A camera robot hangs under an arm that stands out level from an upright post. This part is the arm. Distances run from the post's front face, and sideways from the arm's middle.

- The robot's base bolts up against the underside with four M8 bolts, at 242 and 285 mm, 22.5 mm to each side.
- A bracket in the corner under the arm takes four more M8 bolts, at 22.5 and 67.5 mm, also 22.5 mm to each side.
- The bolts must allow small shifts along the arm when the robot is aligned.
- Six cables of 5.1 mm run back to the post along the top, three on each side, 22.5 mm from the middle. They must lie below the surface.
- The post rises 53 mm above the arm's underside, and the arm stays below its top.
- Load: 5.5 kg, centred 320 mm out.
- Indoor use; 30 a year.

Eight bolts and two cable lanes all lie 22.5 mm from the middle, so a slotted profile does the whole job without a drilled hole. I take bought 45 x 90 profile in 6063-T6, with two slots on each wide face, 45 mm apart, and saw it to 300 mm. That leaves 15 mm beyond the last bolts.

The slots are 8.2 mm open and 20 mm wide behind lips 4.5 mm thick. Nuts slide in them, which gives the shift for alignment. They are 12.2 mm deep. On top, two cables lie side by side on the floor and the third rests on them, with its crown about 2.5 mm below the surface.

The load gives 54 N × 0.32 m = 17 N m at the post. The upper and lower skins are about 40 mm apart, so each carries roughly 430 N, which is little for this section. At 45 mm high, the arm stays 8 mm below the post's top.

The part in CadQuery (millimetres):

```python
"""Beam. Its free end lies at z = 0 and the post's front face at z = -300; y points up."""

from itertools import product as pairs
import cadquery as cq

SIDES = (-1, 1)
PROFILE_W, PROFILE_H, PROFILE_R = 90, 45, 3
SLOT_X = 22.5
SLOT_OPEN, SLOT_LIP, SLOT_WIDE, SLOT_SIDE, SLOT_DEEP = 8.2, 4.5, 20, 9.5, 12.2  # behind the lips
CORE_D, PROFILE_WALL = 10, 2.5
BEAM_L = 300


def rounded_bar(width, height, radius):
    return cq.Workplane("XY").rect(width, height).extrude(-BEAM_L).edges("|Z").fillet(radius)


def slot(x, y, angle):
    floor = SLOT_WIDE / 2 - (SLOT_DEEP - SLOT_SIDE)
    half = [(SLOT_OPEN / 2, 0), (SLOT_OPEN / 2, -SLOT_LIP), (SLOT_WIDE / 2, -SLOT_LIP), (SLOT_WIDE / 2, -SLOT_SIDE), (floor, -SLOT_DEEP)]
    return (
        cq.Workplane("XY")
        .polyline([*half[::-1], *[(-px, py) for px, py in half]])
        .close()
        .extrude(-BEAM_L)
        .rotate((0, 0, 0), (0, 0, 1), angle)
        .translate((x, y, 0))
    )


beam = rounded_bar(PROFILE_W, PROFILE_H, PROFILE_R)

for x, y in pairs(SIDES, SIDES):
    beam = beam.cut(slot(x * SLOT_X, y * PROFILE_H / 2, 90 - 90 * y))
for s in SIDES:
    beam = beam.cut(slot(s * PROFILE_W / 2, 0, -90 * s))

cores = cq.Workplane("XY").pushPoints([(s * SLOT_X, 0) for s in SIDES]).circle(CORE_D / 2).extrude(-BEAM_L)
beam = beam.cut(cores)

void = (PROFILE_H - SLOT_WIDE) / 2 - 2 * PROFILE_WALL
corner_voids = (
    cq.Workplane("XY")
    .rarray(PROFILE_W - 2 * PROFILE_WALL - void, PROFILE_H - 2 * PROFILE_WALL - void, 2, 2)
    .rect(void, void)
    .extrude(-BEAM_L)
    .edges("|Z")
    .fillet(1)
)
middle_void = rounded_bar(2 * void + 2 * PROFILE_WALL, PROFILE_H - 2 * PROFILE_WALL, 1).union(
    rounded_bar(2 * SLOT_X - CORE_D - 3 * PROFILE_WALL, 2 * (PROFILE_H / 2 - SLOT_DEEP - PROFILE_WALL), 2)
)
beam = beam.cut(corner_voids).cut(middle_void)

result = beam
```
